The oil level in an upright diffusion pump is read through a round glass at the side, and this housing carries that glass and the fill and drain connections. It sits in a flat-bottomed socket, 114.4 mm across and up to 5 mm deep, in the mild steel shell; its horizontal axis lies 17 mm above the boiler floor. Oil enters through a 54 mm hole in the shell whose lower edge is level with the floor, and stands 23 mm above the floor cold and 43 mm running. The glass is 110 x 10 mm, with a 94.8 x 3.53 mm O-ring behind it and a 1.5 mm cushion in front, under a 160 mm cover with six M6 screws on a 138 mm circle. Two plug bosses, 36 mm across with 24.8 x 10 mm spigots, join it above and below. Inside are vacuum and hot silicone oil; the air outside presses with 1 kN. We need 60 a year.

This part must hold vacuum, show both oil levels and let the boiler drain. I turn it from mild steel hollow bar, which welds readily to the shell.

- **Bore:** 86 mm takes in the whole 54 mm oil hole. Its lowest point is 26 mm below the boiler floor, so oil runs out of the boiler towards the drain.
- **Neck:** the wall is 14 mm, so the 10 mm spigots end short of the bore. The boss holes are 38 mm from the inner end, which leaves about 15 mm on each side of a boss for welding.
- **Flange:** it is 22 mm thick and contains the whole 11.5 mm glass pocket. In the neck alone, that pocket would leave a 1.5 mm wall.
- **Seal:** the pocket depth equals glass plus cushion, so the cover closes flush. The 2.7 mm groove squeezes the O-ring by 0.83 / 3.53 = 24%.
- **Screws:** the M6 holes are blind, with 14 mm of thread.

CAD program (build123d, mm):

```python
"""Sight housing. Its axis lies along z, from the inner end at z = 0 outward to the glass; y is up on the pump."""

from build123d import *

WELD_GAP = 0.2
BOSS_D = 24.8
SIGHT_D, SIGHT_L, SIGHT_FLANGE, NECK_D, SIGHT_BORE = 160, 92, 22, 114, 86
SIGHT_PCD = 138
SIGHT_SCREWS = 6
GLASS_D = 110
GLASS_T = 10
GASKET_T = 1.5
GLASS_RING = 94.8
GROOVE_W = 4.8
GROOVE_H = 2.7
GLASS_SEAT = SIGHT_L - GLASS_T - GASKET_T
PLUG_AT = 38
CORE = {3: 2.5, 4: 3.3, 5: 4.2, 6: 5, 8: 6.8}
M6_TAP = 14
M6_DRILL = 17


def turned(*profile):
    with BuildPart() as part:
        with BuildSketch(Plane.XZ):
            Polygon(*profile, align=None)
        revolve(axis=Axis.Z)
    return part.part


def groove(r, width, low, high):
    return [(r, low), (r + width, low), (r + width, high), (r, high)]


SIGHT_NECK = [(NECK_D / 2, 0), (NECK_D / 2, SIGHT_L - SIGHT_FLANGE), (SIGHT_D / 2, SIGHT_L - SIGHT_FLANGE)]
SIGHT_POCKET = [(GLASS_D / 2 + 0.5, SIGHT_L), (GLASS_D / 2 + 0.5, GLASS_SEAT), (SIGHT_BORE / 2, GLASS_SEAT)]
SIGHT_HOLES = PolarLocations(SIGHT_PCD / 2, SIGHT_SCREWS, 30).locations
PLUG_SEATS = [Pos(0, 0, PLUG_AT) * Rot(side * 90, 0, 0) * Pos(0, 0, NECK_D / 2) for side in (-1, 1)]  # fill, drain

with BuildPart() as housing:
    add(turned(*SIGHT_NECK, (SIGHT_D / 2, SIGHT_L), *SIGHT_POCKET, (SIGHT_BORE / 2, 0)))
    add(turned(*groove(GLASS_RING / 2, GROOVE_W, GLASS_SEAT - GROOVE_H, GLASS_SEAT)), mode=Mode.SUBTRACT)
    with Locations((0, 0, SIGHT_L)), Locations(*SIGHT_HOLES):
        Hole(6 / 2, M6_TAP)
        Hole(CORE[6] / 2, M6_DRILL)
    with Locations(*PLUG_SEATS):
        Hole((BOSS_D + WELD_GAP) / 2, NECK_D / 4)

result = housing.part
```
